- Holds two antennas at the tail of a small quadcopter that often lands on its back.
- Datum: middle of a slot in the carrying plate, on its top face. The plate is 1.5 mm thick, the slot 3.4 mm wide and 8 mm long with 0.8 mm corner radii, and the plate ends 8 mm behind the datum.
- Video whip: 2.3 mm thick and 15 mm long, square to the plate, 1.3 mm behind the datum, its tip 14.35 mm up. It goes in from below, where its lead leaves.
- Receiver antenna: a 2.2 mm stem leaning back 23 degrees, whose axis crosses the plane of the plate's underside 11.2 mm behind the datum. It goes in from above, lead first; the plug on the lead is 2.6 mm wide and 1.6 mm high.
- Both are pushed in by hand, and must come out again for replacement.
- 3,000 mounts a year; no screws, to save time at the bench.

The whip's tip is among the first things to hit the ground, so its support has to bend and come back: moulded TPU.

A solid foot fills the slot and snaps through it with a barb 0.3 mm proud all round, behind a 25 degree lead-in. Above it a tapering fin supports the whip to about 10 mm and leaves the tip free. The fin's bore is 2.4 mm, loose enough to push the whip up; below that, a 2.0 mm bore grips the whip's lowest 2 mm.

The other stem sits in a closed sleeve 5 mm long. Its bore is 1.9 x 2.2 mm, so two flats do the gripping. The plug on the lead measures 8.4 mm round and the bore 8.2 mm, so it squeezes through the soft sleeve with its width along the 2.2 mm. The sleeve hangs out behind the plate, so a 1.2 mm web props it against the plate's end and hooks 0.6 mm underneath.

The mould parts in the fin's middle plane. A stepped pin forms the whip's socket, and two cores form the sleeve.

CAD program (FreeCAD, mm):

```python
"""Tail mount. y runs back and z up, square to the plate; the brief's datum lies at (0, 52, -0.95)."""

import math
import FreeCAD as App
import Part
from FreeCAD import Vector

RAIL_END_S = 60
CUTTER_R = 0.8  # corners of the slot, and of the foot that fills it
TOP_T = 1.5
TOP_DROP = 0.95
SQUEEZE = 0.2  # basic squeeze of a soft part; the sleeve takes 1.5 times as much
WHIP_S = 53.3
WHIP_L = 15
WHIP_TOP = 13.4
WHIP_BORE, WHIP_RING, WHIP_GRIP = 2.4, 2, 2  # free bore in the fin; bore of the ring under it, and the length that it grips
DORSAL = [(0, 2.1, 11), (3.5, 2.1, 10), (6.5, 2, 8.2), (9.3, 1.85, 5.6), (11.3, 1.75, 3)]  # height, radius round the whip, reach of the leading edge
DORSAL_NOSE, DORSAL_RAKE = 0.5, 35
STEM_S = 63.2
STEM_LEAN = 23
STEM_D = 2.2
HOLSTER_D, HOLSTER_SPAN = 4.2, (-1.6, 3.4)  # closed sleeve round the stem, and its ends along the stem
HOLSTER_BORE = (STEM_D - 1.5 * SQUEEZE, STEM_D)  # its flats grip the stem, and let two cores draw straight up and down
HEEL_T, HEEL_H, HEEL_HOOK = 1.2, 0.8, 0.6  # web that props the sleeve on the top plate's end and hooks under it
MOUNT_SLOT = (3.4, 8, 52)  # width, length and middle of the slot for the tail mount's foot
MOUNT_LIP, MOUNT_RAMP, MOUNT_STRIP = 0.3, 25, 1.4  # barb round the solid foot and the angle of its lead-in; strip to the sleeve
STEM = App.Placement(Vector(0, STEM_S, -TOP_DROP - TOP_T), App.Rotation(Vector(1, 0, 0), -STEM_LEAN))  # where the stem's axis crosses the plane of the plate's underside


def rounded_rectangle(width, length, radius, centre):
    """A level wire round centre, with rounded corners."""
    x, y = width / 2 - radius, length / 2 - radius
    corners = [(x, y, 0), (-x, y, 90), (-x, -y, 180), (x, -y, 270)]
    arcs = [Part.makeCircle(radius, centre + Vector(cx, cy, 0), Vector(0, 0, 1), a, a + 90) for cx, cy, a in corners]
    edges = []
    for arc, following in zip(arcs, arcs[1:] + arcs[:1]):
        edges += [arc, Part.makeLine(arc.Vertexes[-1].Point, following.Vertexes[0].Point)]
    return Part.Wire(edges)


width, length, middle = MOUNT_SLOT
low, high = HOLSTER_SPAN
seat, under = -TOP_DROP, -TOP_DROP - TOP_T

sections = []
for h, r, reach in DORSAL:
    run = reach - DORSAL_NOSE
    a = math.asin((r - DORSAL_NOSE) / run)
    z = seat + h
    back_x, back_y = r * math.cos(a), WHIP_S - r * math.sin(a)
    nose_x, nose_y = DORSAL_NOSE * math.cos(a), WHIP_S - run - DORSAL_NOSE * math.sin(a)
    back = Part.Arc(Vector(back_x, back_y, z), Vector(0, WHIP_S + r, z), Vector(-back_x, back_y, z))
    nose = Part.Arc(Vector(-nose_x, nose_y, z), Vector(0, WHIP_S - reach, z), Vector(nose_x, nose_y, z))
    sections.append(Part.Wire([
        back.toShape(),
        Part.makeLine(Vector(-back_x, back_y, z), Vector(-nose_x, nose_y, z)),
        nose.toShape(),
        Part.makeLine(Vector(nose_x, nose_y, z), Vector(back_x, back_y, z)),
    ]))
fin = Part.makeLoft(sections, True, False, False, 8)
rake = Part.makeBox(20, 40, 20, Vector(-10, -20, 0))
rake.Placement = App.Placement(
    Vector(0, WHIP_S - DORSAL[-1][2] + 1, seat + DORSAL[-1][0]),
    App.Rotation(Vector(1, 0, 0), -DORSAL_RAKE),
)
fin = fin.cut(rake)

strip = Part.makeBox(width, STEM_S - WHIP_S, MOUNT_STRIP, Vector(-width / 2, WHIP_S, seat))
sleeve = Part.makeCylinder(HOLSTER_D / 2, high - low, Vector(0, 0, low)).transformed(STEM.toMatrix())

heel = [(RAIL_END_S, seat), (RAIL_END_S, under), (RAIL_END_S - HEEL_HOOK, under), (RAIL_END_S, under - HEEL_H), (STEM_S, under - HEEL_H), (STEM_S, seat)]
heel_wire = Part.makePolygon([Vector(-HEEL_T / 2, s, h) for s, h in heel + heel[:1]])
web = Part.Face(heel_wire).extrude(Vector(HEEL_T, 0, 0))

foot = Part.Face(rounded_rectangle(width, length, CUTTER_R, Vector(0, middle, under))).extrude(Vector(0, 0, TOP_T))
inset = math.tan(math.radians(MOUNT_RAMP))
barb = Part.makeLoft([
    rounded_rectangle(width + 2 * MOUNT_LIP, length + 2 * MOUNT_LIP, CUTTER_R + MOUNT_LIP, Vector(0, middle, under)),
    rounded_rectangle(width + 2 * (MOUNT_LIP - inset), length + 2 * (MOUNT_LIP - inset), CUTTER_R + MOUNT_LIP - inset, Vector(0, middle, under - 1)),
], True, True)

mount = fin.multiFuse([strip, sleeve, web, foot, barb]).removeSplitter()

ring_top = WHIP_TOP - WHIP_L + WHIP_GRIP
mount = mount.cut(Part.makeCylinder(WHIP_BORE / 2, WHIP_L, Vector(0, WHIP_S, ring_top)))
mount = mount.cut(Part.makeCylinder(WHIP_RING / 2, 2 * WHIP_L, Vector(0, WHIP_S, ring_top - WHIP_L)))
bore_x, bore_y = HOLSTER_BORE
bore = Part.makeBox(bore_x, bore_y, 4 * high, Vector(-bore_x / 2, -bore_y / 2, -2 * high))
mount = mount.cut(bore.transformed(STEM.toMatrix()))

result = mount
Part.show(result)
```
